Stations run back from the motor's mounting face, in mm.

- Drive end: 19 k6, from -40 to 0, key 6 x 6 x 32, M6 centre thread.
- Lip seal on 20 mm diameter, 16 to 23.
- Locating bearing, bore 25, 30 to 45, held in front by a 25 x 1.2 circlip.
- Laminated core, bore 28, 76.5 to 182.5, with a 5 mm disc at each end. All are shrunk on from the rear. Key 4 x 4 x 100.
- Rear bearing, bore 17, 199 to 211.
- Angle sensor's rotor, bore 12, 217 to 243, key 4 x 4 x 10, then a 6 mm M12 x 1 nut. A cover's roof is at 251.5.

The three keys set the magnets' angle to the sensor. Loads: 35.2 Nm either way, 490 N radially at station -20, 196 N axially. Speeds reach 3,700 rpm, with grit at the seal. 3,000 a year.

The parts go on from both ends, so the shaft is thickest between front bearing and core. A 31 mm collar there stops both. Behind it the diameters fall: 28.04 for the core, 22, 17.01 for the bearing and 11.98 for the sensor.

It is turned from C45 bar. Grit under the lip would wear a groove in soft C45, so the seal's track, from 16 to 23, must be induction hardened to at least 55 HRC. It is then plunge ground, as a turned spiral would leak. Journals and core seat are ground between centres, so they run true to each other.

The load is modest. In the 20 mm neck, 490 N at 46.6 mm gives 29 MPa of bending. At the keyed end, 35.2 Nm on a 15.5 mm round gives 48 MPa of shear.

The circlip's groove is 23.9 mm across, and its front wall lies 1.2 mm ahead of the bearing. All three keyways are in one line, so they are milled in one set-up and the sensor's angle follows the magnets'. They are 0.03 mm narrow, to grip the keys when torque reverses. The shaft ends at station 250.

The part in FreeCAD (millimetres):

```python
"""Shaft."""

import math
import FreeCAD as App
import Part
from FreeCAD import Vector

LEAD_IN = 0.5
TAP_DRILL = {3: 2.5, 4: 3.3, 6: 5, 8: 6.8}
SEAL_D = 20
FRONT_BEARING_AT, FRONT_BEARING = 30, (25, 52, 15)
SHAFT_CLIP_T, SHAFT_CLIP_GROOVE, SHAFT_CLIP_SLOT, SHAFT_CLIP_EDGE = 1.2, 23.9, 1.3, 1.7
REAR_BEARING_AT, REAR_BEARING = 199, (17, 40, 12)
RESOLVER_AT, RESOLVER_L = 217, 26
STACK_AT, SHEET_T, SHEETS = 77, 0.5, 210
STACK_L = SHEETS * SHEET_T
CORE_BORE = 28
CORE_FIT = 0.04
PACKS = 4
PACK_SHEETS = 53
DISC_T = 5
SHAFT_D, SHAFT_L, END_FIT = 19, 40, 0.01
END_M, END_DEEP, END_SINK_D = 6, 16, 9.6
KEY_W = 6
KEY_L = 32
KEY_DEEP = 3.5
KEY_FIT = 0.03  # the shaft's keyways are P9
INNER_KEY_W = 4
INNER_KEY_DEEP = 2.5
CORE_KEY_L, RESOLVER_KEY_L = 100, 10
COLLAR_D, REAR_COLLAR_D, STUB_D, STUB_PITCH, STUB_END = 31, 22, 12, 1, 250
JOURNAL_FIT, STUB_PLAY = 0.01, 0.02
CENTRE_D = 5
FRONT_BEARING_END = FRONT_BEARING_AT + FRONT_BEARING[2]
STACK_MIDDLE = STACK_AT + STACK_L / 2
SHAFT_CLIP_AT = FRONT_BEARING_AT - SHAFT_CLIP_T  # the groove's wall that the clip bears on
PACK_L = PACK_SHEETS * SHEET_T
CORE_AT, CORE_END = STACK_MIDDLE - PACKS * PACK_L / 2, STACK_MIDDLE + PACKS * PACK_L / 2
RESOLVER_END = RESOLVER_AT + RESOLVER_L
KEYS = {  # station of its middle, length, width, radius of its keyway's floor
    "drive": (-SHAFT_L / 2, KEY_L, KEY_W, SHAFT_D / 2 - KEY_DEEP),
    "core": (STACK_MIDDLE, CORE_KEY_L, INNER_KEY_W, CORE_BORE / 2 - INNER_KEY_DEEP),
    "resolver": (RESOLVER_AT + RESOLVER_L / 2, RESOLVER_KEY_L, INNER_KEY_W, STUB_D / 2 - INNER_KEY_DEEP)}
ORIGIN, AXIS_Z = Vector(0, 0, 0), Vector(0, 0, 1)


def lean(height, angle):
    return height * math.tan(math.radians(angle))


def half_section(points):
    """A half section from corners (radius, z), to revolve about z."""
    corners = [Vector(r, 0, z) for r, z in points]
    return Part.Face(Part.makePolygon(corners + corners[:1]))


def bore_section(wall):
    """The half section of the room inside a wall of (radius, z)."""
    return half_section([(0, wall[0][1]), *wall, (0, wall[-1][1])])


def tapped_hole(m, deep, spare):
    """The half section of a blind tapped hole that goes down from z = 0."""
    r, end = TAP_DRILL[m] / 2, deep + spare
    return half_section([(0, 0), (m / 2, 0), (m / 2, -deep), (r, -deep), (r, -end), (0, -end - lean(r, 20))])


def shaft_outline():
    """Corners (radius, station) of the shaft, from the drive end to the resolver's nut."""
    end, seal, front, collar = (SHAFT_D + END_FIT) / 2, SEAL_D / 2, (FRONT_BEARING[0] + JOURNAL_FIT) / 2, COLLAR_D / 2
    core, rear_collar, rear, stub = (CORE_BORE + CORE_FIT) / 2, REAR_COLLAR_D / 2, (REAR_BEARING[0] + JOURNAL_FIT) / 2, (STUB_D - STUB_PLAY) / 2
    c = LEAD_IN
    journal_at, core_at, core_end = SHAFT_CLIP_AT - SHAFT_CLIP_EDGE - c, CORE_AT - DISC_T, CORE_END + DISC_T + 3
    return [(end - 0.8, -SHAFT_L), (end, 0.8 - SHAFT_L), (end, 0), (seal, 1), (seal, journal_at), (front - c, journal_at), (front, journal_at + c),
            (front, FRONT_BEARING_END), (collar - c, FRONT_BEARING_END), (collar, FRONT_BEARING_END + c), (collar, core_at - c), (collar - 0.3, core_at),
            (core, core_at), (core, core_end - 2), (core - c, core_end), (rear_collar, core_end), (rear_collar, REAR_BEARING_AT - c),
            (rear_collar - c, REAR_BEARING_AT), (rear, REAR_BEARING_AT), (rear, RESOLVER_AT - c), (rear - c, RESOLVER_AT), (stub, RESOLVER_AT),
            (stub, STUB_END - 0.8), (stub - 0.8, STUB_END)]


def keyway(station, length, width, floor):
    """The room of a round-ended keyway, from its floor outwards along x."""
    r = (width - KEY_FIT) / 2
    low, high = station - length / 2 + r, station + length / 2 - r
    a, b = Vector(floor, -r, low), Vector(floor, r, low)
    c, d = Vector(floor, r, high), Vector(floor, -r, high)
    outline = Part.Wire([
        Part.Arc(a, Vector(floor, 0, low - r), b).toShape(),
        Part.LineSegment(b, c).toShape(),
        Part.Arc(c, Vector(floor, 0, high + r), d).toShape(),
        Part.LineSegment(d, a).toShape()])
    return Part.Face(outline).extrude(Vector(width, 0, 0))


THREAD_RELIEF_D, THREAD_RELIEF_L, THREAD_AT = STUB_D - 1.6 * STUB_PITCH, 2, RESOLVER_END - 1
END_DRILL_DEEP = END_DEEP + 5

shaft = bore_section(shaft_outline()).revolve(ORIGIN, AXIS_Z, 360)
for floor, start, end in ((SHAFT_CLIP_GROOVE, SHAFT_CLIP_AT, SHAFT_CLIP_AT + SHAFT_CLIP_SLOT), (THREAD_RELIEF_D, THREAD_AT - THREAD_RELIEF_L, THREAD_AT)):
    groove = half_section([(floor / 2, start), (COLLAR_D, start), (COLLAR_D, end), (floor / 2, end)])
    shaft = shaft.cut(groove.revolve(ORIGIN, AXIS_Z, 360))

end_hole = tapped_hole(END_M, END_DEEP, END_DRILL_DEEP - END_DEEP).revolve(ORIGIN, AXIS_Z, 360)
end_hole.Placement = App.Placement(Vector(0, 0, -SHAFT_L), App.Rotation(Vector(1, 0, 0), 180))
shaft = shaft.cut(end_hole)
shaft = shaft.cut(Part.makeCone(END_SINK_D / 2, 0, lean(END_SINK_D / 2, 60), Vector(0, 0, -SHAFT_L)))

centre_deep = lean(CENTRE_D / 2, 60)
shaft = shaft.cut(Part.makeCone(0, CENTRE_D / 2, centre_deep, Vector(0, 0, STUB_END - centre_deep)))

for station, length, width, floor in KEYS.values():
    shaft = shaft.cut(keyway(station, length, width, floor))

result = shaft.removeSplitter()
Part.show(result)
```
